Technicians draw a 1 kg power module out of a switch by this part, against the grip of its connector.
- Pull: 150 N straight out.
- Mounts on a flat plastic face 2.3 mm thick. Behind the face a strip 7 mm wide, on the handle's centre line, is free for fixings.
- Exhaust vents lie on the same centre line, up to 10.3 mm above and below the handle's centre; keep them open.
- On the right a mains plug comes within 3.95 mm of the centre line. Its top is 12.4 mm above the handle's centre, with R3 corners.
- Height on the face: at most 37 mm. Reach: at most 35 mm.
- Room for a finger inside.
- Warm air to 60 °C blows through it; flame-retardant.
- 40,000 a year.

The plug leaves a tall, narrow strip, so the handle is an upright loop: 34 high, 27.4 deep and 7 wide beside the plug. Only the top 6.5 mm widens to 8.2, where the plug's corner curves away.

At 150 N the 7 x 4 grip with its rounded edges, over a span of 30, sees 150 × 30 / 8 / 18.3 = 31 MPa with stiff ends, and twice that if they were free. Glass-filled PA6 carries this. The opening is 26 high and 23 deep, enough for a finger. The edges of the grip and lower leg are rounded by 0.5 at their own width of 7. Rounding the whole loop at 8.2 would leave the grip's long edges sharp where that finger pulls, because slimming to 7 takes 0.6 off each side, rounding and all.

The feet are thicker than the grip, 6.4 against 4, because each takes a 2.9 tapping screw from behind in a 2.4 pilot 9 deep. They stay 10.6 from the centre, just clear of the vents, and slope into the thinner legs.

It is injection moulded, parted along its middle with 0.6° of draft. The screw holes run across that opening direction, so a slide cores them.

The model, in CadQuery:

```python
"""Handle. A loop that stands on the faceplate at y = 0."""

import cadquery as cq

HANDLE_H = 34
HANDLE_REACH = 27.4
HANDLE_W, HANDLE_TOP_W, HANDLE_TOP_H, HANDLE_T, HANDLE_R = 7, 8.2, 6.5, 4, 3.5
HANDLE_FOOT, HANDLE_FOOT_L, HANDLE_PILOT = 6.4, 9, 2.4
HANDLE_SCREWS = (HANDLE_FOOT / 2 - HANDLE_H / 2, HANDLE_H / 2 - HANDLE_FOOT / 2)


def block(xs, ys, zs):
    """A box between two values on each axis."""
    return (
        cq.Workplane()
        .box(abs(xs[1] - xs[0]), abs(ys[1] - ys[0]), abs(zs[1] - zs[0]), centered=False)
        .translate((min(xs), min(ys), min(zs)))
    )


half, inner = HANDLE_H / 2, HANDLE_H / 2 - HANDLE_T
outside = [(1, half), (-HANDLE_REACH, half)]
inside = [(1, half - HANDLE_FOOT), (-HANDLE_FOOT_L, half - HANDLE_FOOT), (-HANDLE_FOOT_L - 4, inner), (HANDLE_T - HANDLE_REACH, inner)]
outline = (
    outside
    + [(y, -z) for y, z in reversed(outside)]
    + [(y, -z) for y, z in inside]
    + list(reversed(inside))
)
loop = (
    cq.Sketch()
    .polygon(outline + outline[:1])
    .vertices(cq.selectors.BoxSelector((-HANDLE_REACH + 1, -half + 1, -1), (0, half - 1, 1)))
    .fillet(2)
    .reset()
    .vertices("<X")
    .fillet(HANDLE_R)
    .reset()
)

def stretch(width, zs):
    """The loop between two heights, its edges rounded at its own width."""
    whole = (
        cq.Workplane("YZ")
        .placeSketch(loop)
        .extrude(width / 2, taper=0.6)
        .mirror("YZ", union=True)
    )
    whole = whole.faces("|X").edges("not >Y").fillet(0.5)
    return whole.intersect(block((-width, width), (-HANDLE_H, 0), zs))


step = half - HANDLE_TOP_H  # the grip and lower leg are slimmer than the top
handle = stretch(HANDLE_TOP_W, (step, HANDLE_H)).union(stretch(HANDLE_W, (-HANDLE_H, step)))

pilots = (
    cq.Workplane("XZ")
    .pushPoints([(0, z) for z in HANDLE_SCREWS])
    .circle(HANDLE_PILOT / 2)
    .extrude(HANDLE_FOOT_L)
)

result = handle.cut(pilots)
```
